Behind a servo motor's housing, one piece must carry the rear bearing and the encoder. Heights run rearward from the housing's face.
- Housing: 49 mm bore, splash-tight; 2 mm dowel at (25, 10.5), standing out 3 mm.
- Four M3 screws from the front at (±14.4, ±23.6) reach 4.7 mm in.
- Bearing: 22 x 7 mm, from 0 to 7 mm, 24 N. It must slide but not creep round. A spring behind it needs 1.5 mm.
- A 9 mm magnet holder turns on the axis, up to 15.5 mm.
- Encoder board: underside at 18 mm, M3 screws at (17.5, 0) and (-17, ±8), 2 mm dowels at (0, ±9.8).
- A 12 x 5 mm power socket passes through at (0, -16.8).
- Earth: M3 on bare metal at (15, 16.5).
- Cover: M3 screws at (±23.6, ±14.4); opening 51.4 mm across; its 2 mm gasket must be squeezed to 1.55 mm.
- Within a 57 mm square; 20,000 a year.

So many posts and seats at different heights call for a die casting, here in A380, with the fits machined.

A spigot of 48.96 mm with an O-ring groove centres it in the housing. In the same chucking the 22 mm bearing bore is cut to a height of 8.5 mm: 7 mm for the bearing and 1.5 mm for the spring. A groove 0.88 mm deep in that bore takes a 1 mm O-ring. Squeezed by 0.12 mm, it stops the bearing's outer ring creeping and still lets it slide.

The rim is 9 mm high, which gives the front screws blind threads: water that creeps in along these screws stops there and stays out of the encoder's room. Inside it a 3 mm web has a window for the socket, about 14.6 x 6.4 mm at its narrowest. Ribbed posts, 7 mm across at the foot, rise to the board at 18 mm, and two slimmer ones hold its dowels. The earth post is faced bare.

Collars 1.55 mm high round the cover screws stop the cover at the right squeeze, and four lips centre it.

CAD program (CadQuery, mm):

```python
"""Rear shield."""

import math
import cadquery as cq

FRAME_W, ARM_W = 55.5, 36.5
CORNER_R, NOTCH_R = 3, 5.5
SCREW_FAR, SCREW_NEAR = 23.6, 14.4  # cover screws lie in the side arms, tie screws in the upper and lower ones
M3 = 3
M3_PITCH = 0.5
M3_CORE = M3 - M3_PITCH
LEAD_IN, EDGE_BREAK = 0.5, 0.3
STOCK = 0.5  # left on die castings where they are machined
DRAFT_OUT, DRAFT_HUB, DRAFT_IN, CAST_R = 1.5, 2, 3, 0.8
DOWEL_IN = 3
DOWEL_DRILL_D = 1.8
DOWEL_BOND_D = 2.02
DOWEL_ROOM_D = 2.2
DOWEL_DEPTH = 3.8
SHIELD_DOWEL = (25, 10.5)  # clocks each shield on the housing before its O-ring enters
FLANGE_T = 7
SPIGOT_H, SPIGOT_WALL, SPIGOT_PLAY = 3.5, 2.5, 0.04
RING_GROOVE_W = 1.3
RING_GROOVE_DEPTH = 0.75
RING_GROOVE_AT = 0.8
HOUSING_L = 56.5
STATOR_SEAT_D = 49
REAR_Z = FLANGE_T + HOUSING_L
PHASE_AT = 16.8
ENCODER_BOARD_Z = REAR_Z + 18
ENCODER_POSTS = [(17.5, 0), (-17, 8), (-17, -8)]
ENCODER_DOWELS = [(0, 9.8), (0, -9.8)]  # in a hole and a slot of the board: they keep the sensor within 0.25 of the axis
REAR_L = 9
REAR_WEB, REAR_POCKET_D, REAR_HUB_D, REAR_HUB_H = 2.5, 48, 26.8, 10.5
REAR_OD = 22
REAR_W = 7
WAVE_ROOM = 1.5
CREEP_GROOVE_Z, CREEP_GROOVE_DEPTH = 1.5, 0.88
HUB_HOLE_D, POST_D, RIB_T = 13, 7, 2.5
DOWEL_POST_D, DOWEL_POST_TOP = 4.6, ENCODER_BOARD_Z - REAR_Z - 1
WINDOW_W, WINDOW_H = 15, 6.8
LIP_D, LIP_W, LIP_H = 51, 14, 3.5
EARTH_AT = (15, 16.5)
THREAD_DEPTH, THREAD_RUN_OUT = 5.8, 1.5
GASKET_GAP = 1.55
STOP_D = 4.6


def four(x, y):
    return [(x, y), (-x, y), (-x, -y), (x, -y)]


def slope(angle):
    return math.tan(math.radians(angle))


def turned(x, y, angle):
    c, s = math.cos(math.radians(angle)), math.sin(math.radians(angle))
    return x * c - y * s, x * s + y * c


COVER_SCREWS = four(SCREW_FAR, SCREW_NEAR)
TIE_SCREWS = four(SCREW_NEAR, SCREW_FAR)


def cross_outline(width, z, grow=0.0):
    """Outline of the notched square at height z, moved outward by grow."""
    far, near = width / 2 + grow, ARM_W / 2 + grow
    corner, notch = CORNER_R + grow, NOTCH_R - grow
    quarter = [
        ((far, near - corner), (far - corner, near)),
        ((near + notch, near), (near, near + notch)),
        ((near, far - corner), (near - corner, far)),
    ]
    outline = cq.Workplane("XY", origin=(0, 0, z)).moveTo(far, corner - near)
    for angle in range(0, 360, 90):
        for start, end in quarter:
            outline = outline.lineTo(*turned(*start, angle)).tangentArcPoint(turned(*end, angle), relative=False)
    return outline.close().val()


def half_section(points):
    """A sketch to revolve about z, from points (diameter, z)."""
    return cq.Workplane("XZ").polyline([(d / 2, z) for d, z in points]).close()


def drafted_ring(inside, outside, z, height, draft_in=DRAFT_IN, draft_out=DRAFT_IN):
    """The section of a cast or moulded ring that stands on z; a negative height hangs from it."""
    lean_in, lean_out = (2 * abs(height) * slope(a) for a in (draft_in, draft_out))
    return half_section([(inside, z), (outside, z), (outside - lean_out, z + height), (inside + lean_in if inside else 0, z + height)])


def drafted_cross(width, z, height, angle):
    """A notched square that stands on z and narrows upward by its draft."""
    base = cross_outline(width, z)
    top = cross_outline(width, z + height, -height * slope(angle))
    return cq.Workplane(obj=cq.Solid.makeLoft([base, top], True))


def edges_at(body, z):
    """The edges of all flat faces at height z."""
    return body.faces("|Z").filter(lambda f: abs(f.Center().z - z) < 0.01).edges()


def spigot_cut(seat, z, way):
    """What the lathe takes off round a spigot that stands on z: its face, its seat and its O-ring groove."""
    d, beyond = seat - SPIGOT_PLAY, 2 * FRAME_W
    root, end = d - 2 * RING_GROOVE_DEPTH, RING_GROOVE_AT + RING_GROOVE_W
    steps = [(beyond, 0), (d, 0), (d, RING_GROOVE_AT), (root, RING_GROOVE_AT), (root, end), (d, end),
             (d, SPIGOT_H - LEAD_IN), (d - 4 * LEAD_IN, SPIGOT_H + LEAD_IN), (beyond, SPIGOT_H + LEAD_IN)]
    return half_section([(across, z + way * up) for across, up in steps])


def tapped_hole():
    """The room of a blind M3 hole under z = 0: thread, run-out and drill point."""
    floor = -THREAD_DEPTH - THREAD_RUN_OUT
    return half_section([(0, 0), (M3, 0), (M3, -THREAD_DEPTH), (M3_CORE, -THREAD_DEPTH), (M3_CORE, floor), (0, floor - 0.3 * M3_CORE)]).revolve()


def dowel_seat(d, drilled):
    """The room of a blind reamed hole under z = 0; the dowel stops where the reamer did."""
    return half_section([(0, 0), (d, 0), (d, -DOWEL_IN), (DOWEL_DRILL_D, -DOWEL_IN),
                         (DOWEL_DRILL_D, -drilled), (0, -drilled - 0.3 * DOWEL_DRILL_D)]).revolve()


def dowel_room():
    """The room of a countersunk blind hole under z = 0, for a dowel's free end."""
    return half_section([(0, 0), (DOWEL_ROOM_D + 2 * EDGE_BREAK, 0), (DOWEL_ROOM_D, -EDGE_BREAK),
                         (DOWEL_ROOM_D, -DOWEL_DEPTH), (0, -DOWEL_DEPTH - 0.3 * DOWEL_ROOM_D)]).revolve()


def rear_casting():
    """The rear shield as it leaves the die; the parting is its face toward the housing."""
    post_h = ENCODER_BOARD_Z - REAR_Z
    web = cq.Workplane("XY", origin=(0, 0, REAR_WEB))
    rim = cq.Workplane("XY", origin=(0, 0, REAR_L))
    casting = drafted_cross(FRAME_W, -STOCK, REAR_L + STOCK, 1)
    casting = casting.union(drafted_ring(STATOR_SEAT_D - 2 * SPIGOT_WALL, STATOR_SEAT_D + 2.5 * STOCK, -STOCK, STOCK - SPIGOT_H).revolve())
    # four lips that centre the gasket and the cover
    lips = (
        rim.rect(FRAME_W, LIP_W).extrude(LIP_H, taper=DRAFT_OUT)
        .union(cq.Workplane("XY", origin=(0, 0, REAR_L)).rect(LIP_W, FRAME_W).extrude(LIP_H, taper=DRAFT_OUT))
        .intersect(cq.Workplane("XY", origin=(0, 0, REAR_L)).circle(LIP_D / 2).extrude(LIP_H, taper=DRAFT_OUT))
    )
    casting = casting.union(lips)
    # a collar round each cover screw stops the cover at the gasket's squeeze
    collars = cq.Workplane("XY", origin=(0, 0, REAR_L)).pushPoints(COVER_SCREWS).circle(STOP_D / 2).extrude(GASKET_GAP, taper=DRAFT_IN)
    casting = casting.union(collars)
    casting = casting.cut(drafted_ring(0, REAR_POCKET_D, REAR_L + LIP_H, REAR_WEB - REAR_L - LIP_H).revolve())
    casting = casting.union(drafted_ring(0, REAR_HUB_D, -STOCK, REAR_HUB_H + STOCK, draft_out=DRAFT_HUB).revolve())
    # posts for the encoder board and the earth screw, each ribbed to the hub and the rim
    casting = casting.union(web.pushPoints(ENCODER_POSTS).circle(POST_D / 2).extrude(post_h - REAR_WEB, taper=DRAFT_OUT))
    earth_post = cq.Workplane("XY", origin=(*EARTH_AT, REAR_WEB)).circle(POST_D / 2).extrude(REAR_HUB_H + STOCK - REAR_WEB, taper=DRAFT_OUT)
    casting = casting.union(earth_post)
    rib = (
        cq.Workplane("XY", origin=(REAR_OD / 2 + 1, 0, REAR_WEB))
        .rect((REAR_POCKET_D - REAR_OD - 1) / 2, RIB_T + 1, centered=(False, True))
        .extrude(REAR_L - REAR_WEB - 2, taper=DRAFT_IN)
    )
    for x, y in (*ENCODER_POSTS, EARTH_AT):
        casting = casting.union(rib.rotate((0, 0, 0), (0, 0, 1), math.degrees(math.atan2(y, x))))
    casting = edges_at(casting, REAR_WEB).fillet(CAST_R)
    # two posts on the hub carry the encoder board's dowels
    dowel_posts = (
        cq.Workplane("XY", origin=(0, 0, REAR_HUB_H))
        .pushPoints(ENCODER_DOWELS)
        .circle(DOWEL_POST_D / 2)
        .extrude(DOWEL_POST_TOP - REAR_HUB_H, taper=DRAFT_OUT)
    )
    casting = casting.union(dowel_posts)
    casting = edges_at(casting, REAR_HUB_H).sort(lambda e: e.Length())[:2].fillet(CAST_R)
    # window for the phase socket, with a lead-in
    window = (
        cq.Workplane("XY", origin=(0, -PHASE_AT, REAR_WEB + CAST_R))
        .placeSketch(cq.Sketch().rect(WINDOW_W, WINDOW_H).vertices().fillet(2 * CAST_R))
        .extrude(-REAR_WEB - STOCK - CAST_R, taper=DRAFT_IN)
    )
    window_mouth = cq.selectors.BoxSelector(
        (-WINDOW_W / 2, -PHASE_AT - WINDOW_H / 2, -STOCK - 0.1),
        (WINDOW_W / 2, -PHASE_AT + WINDOW_H / 2, -STOCK + 0.1),
    )
    casting = casting.cut(window).edges(window_mouth).chamfer(LEAD_IN)
    core_end = REAR_W + WAVE_ROOM - STOCK
    casting = casting.cut(drafted_ring(0, REAR_OD - STOCK, -STOCK, core_end + STOCK).revolve())
    casting = edges_at(casting, core_end).fillet(CAST_R)
    return casting.cut(drafted_ring(0, HUB_HOLE_D, REAR_HUB_H, core_end - REAR_HUB_H).revolve())


floor = REAR_W + WAVE_ROOM
tops = [(x, y, ENCODER_BOARD_Z - REAR_Z) for x, y in ENCODER_POSTS] + [(*EARTH_AT, REAR_HUB_H)]

shield = rear_casting()
shield = shield.cut(spigot_cut(STATOR_SEAT_D, 0, -1).revolve())
shield = shield.cut(
    half_section([(0, -STOCK), (REAR_OD + 2 * LEAD_IN, -STOCK), (REAR_OD, LEAD_IN - STOCK), (REAR_OD, floor), (0, floor)]).revolve()
)
shield = shield.cut(
    cq.Workplane("XY", origin=(0, 0, CREEP_GROOVE_Z)).circle(REAR_OD / 2 + CREEP_GROOVE_DEPTH).extrude(RING_GROOVE_W)
)
shield = shield.cut(cq.Workplane("XY", origin=tops[-1]).circle(POST_D / 2).extrude(2 * STOCK))  # bright seat for the earth lug
for top in tops:
    shield = shield.cut(tapped_hole().translate(top))
for x, y in TIE_SCREWS:
    shield = shield.cut(tapped_hole().rotate((0, 0, 0), (1, 0, 0), 180).translate((x, y, 0)))
shield = shield.cut(cq.Workplane("XY").pushPoints(COVER_SCREWS).circle(M3 / 2).extrude(REAR_L + LIP_H))
for x, y in ENCODER_DOWELS:
    shield = shield.cut(dowel_seat(DOWEL_BOND_D, DOWEL_DEPTH).translate((x, y, DOWEL_POST_TOP)))
shield = shield.cut(dowel_room().rotate((0, 0, 0), (1, 0, 0), 180).translate((*SHIELD_DOWEL, 0)))

result = shield
```
